In a robot's foot a servo drives two sliders along a pair of rods. One part has to hold the servo and the middle of the rods. Twenty are built a year.

Datum: middle of the sole, z up, y along the foot.

- Rods: 4 mm steel, along y, at x = ±28.5, z = 11.5. They must not slide.
- Sliders stop against this part at y = ±12.5.
- Servo: shaft down, on x = y = 0. Case 40.4 x 20 mm, x = −30.3 to 10.1, reaching down to z = 33. Ears 54.5 mm long and 2.5 thick, top at z = 43, with 4.4 mm holes at x = 14.65 and −34.85, y = ±5.
- A flat floor at z = 43 covers the ears; two 2.9 mm tapping screws come through it at x = 14.65.
- The servo's horn is 20 mm long. The crank under it sweeps 25 mm across, z = 14.4 to 28.4.
- The foot is 76 mm wide.
- Loads: 1.5 N m servo stall; about 25 N from each rod.

Crank and connecting rods need the middle free, so the part becomes a bridge. Two legs, 14 mm thick, stand over the rods; a lintel from z = 29 to 43 holds the servo, 0.6 mm above the crank. The bridge is 75 mm wide, inside the foot's 76, and 25 mm long, so its faces are the sliders' stops.

Stall torque puts only 1.5/0.0495 = 30 N on the ears. PETG filament with 20% fill carries that and is cheap for such bulk; the lintel is printed on supports.

The ears lie in a pocket 2.5 mm deep, flush under the floor. Pegs locate one end and the two screws hold the other, so the servo lifts out once these, the floor and the crank are off. A square opening lets the horn through.

The rods pass through 4.1 mm bores. Threads in PETG would creep under set screws, so beside each rod a slot takes a tapped metal keeper, with a window for the key.

The part in CadQuery (millimetres):

```python
"""Servo block. A bridge between the guide rods: the servo hangs in it with its horn down, over the crank."""

import cadquery as cq

CELL = 76
HALF = CELL / 2
M3_CLEAR = 3.4
DECK = 43
FOOT_DRUM_D = 75
ROD_D = 4
ROD_X = 28.5
ROD_Z = 11.5
SERVO_BLOCK_W, SERVO_BLOCK_LOW = 25, 6
KEEPER, KEEPER_X, KEEPER_BOLT = (18, 9, 3.04), 31.7, 3.5
CRANK_T = 14
FOOT_SERVO = dict(length=40.4, width=20, ears=54.5, holes=49.5, across=10, hole=4.4, up=10, down=26.7, axis=10.1, collar=13, collar_h=1.6, spline=5.9, top=16.6, horn=(20, 6, 2), screw=3)
EAR_T = 2.5
CRANK_LOW = DECK - FOOT_SERVO["top"] + FOOT_SERVO["horn"][2] - CRANK_T  # the connecting rods lie under this, level with the guide rods
UP = (True, True, False)


def ear_holes(servo):
    middle = servo["axis"] - servo["length"] / 2
    return [(middle + side * servo["holes"] / 2, y) for side in (1, -1) for y in sorted({servo["across"] / 2, -servo["across"] / 2})]


def servo_room(servo, depth, length="length"):
    return (
        cq.Workplane("XY", origin=(servo["axis"] - servo["length"] / 2, 0, DECK))
        .rect(servo[length] + 0.5, servo["width"] + 0.5)
        .extrude(-depth)
    )


block = (
    cq.Workplane("XY", origin=(0, 0, SERVO_BLOCK_LOW))
    .box(FOOT_DRUM_D, SERVO_BLOCK_W, DECK - SERVO_BLOCK_LOW, centered=UP)
    .cut(cq.Workplane("XY").box(2 * (ROD_X - 5), SERVO_BLOCK_W, CRANK_LOW + CRANK_T + 0.6, centered=UP))
    .cut(servo_room(FOOT_SERVO, FOOT_SERVO["up"] + 0.5))
    .cut(cq.Workplane("XY").box(FOOT_SERVO["horn"][0] + 0.5, FOOT_SERVO["width"] + 0.5, DECK, centered=UP))  # lets the horn through
    .cut(servo_room(FOOT_SERVO, EAR_T, "ears"))
)

ear_seat = cq.Workplane("XY", origin=(0, 0, DECK - EAR_T))
block = block.union(ear_seat.pushPoints(ear_holes(FOOT_SERVO)[2:]).circle(2).extrude(EAR_T - 0.25))
block = block.cut(ear_seat.pushPoints(ear_holes(FOOT_SERVO)[:2]).circle(1.15).extrude(-10))

for side in (1, -1):
    rod = (
        cq.Workplane("XZ", origin=(side * ROD_X, 0, ROD_Z))
        .circle(ROD_D / 2 + 0.05)
        .extrude(SERVO_BLOCK_W / 2, both=True)
    )
    # The keeper slides up into a slot and shows through a window
    slot = cq.Workplane("XY", origin=(side * (KEEPER_X + KEEPER[2] / 2), 0, KEEPER[1] / 2)).box(
        KEEPER[2] + 0.2, KEEPER[0] + 0.3, ROD_Z, centered=UP
    )
    window = cq.Workplane("XY", origin=(side * HALF, 0, KEEPER[1] / 2)).box(
        2 * (HALF - KEEPER_X), KEEPER[0] - 4, ROD_Z, centered=UP
    )
    bolts = (
        cq.Workplane("YZ", origin=(side * (ROD_X + 3), 0, ROD_Z))
        .pushPoints([(KEEPER_BOLT, 0), (-KEEPER_BOLT, 0)])
        .circle(M3_CLEAR / 2)
        .extrude(3, both=True)
    )
    block = block.cut(rod).cut(slot).cut(window).cut(bolts)

result = block
```
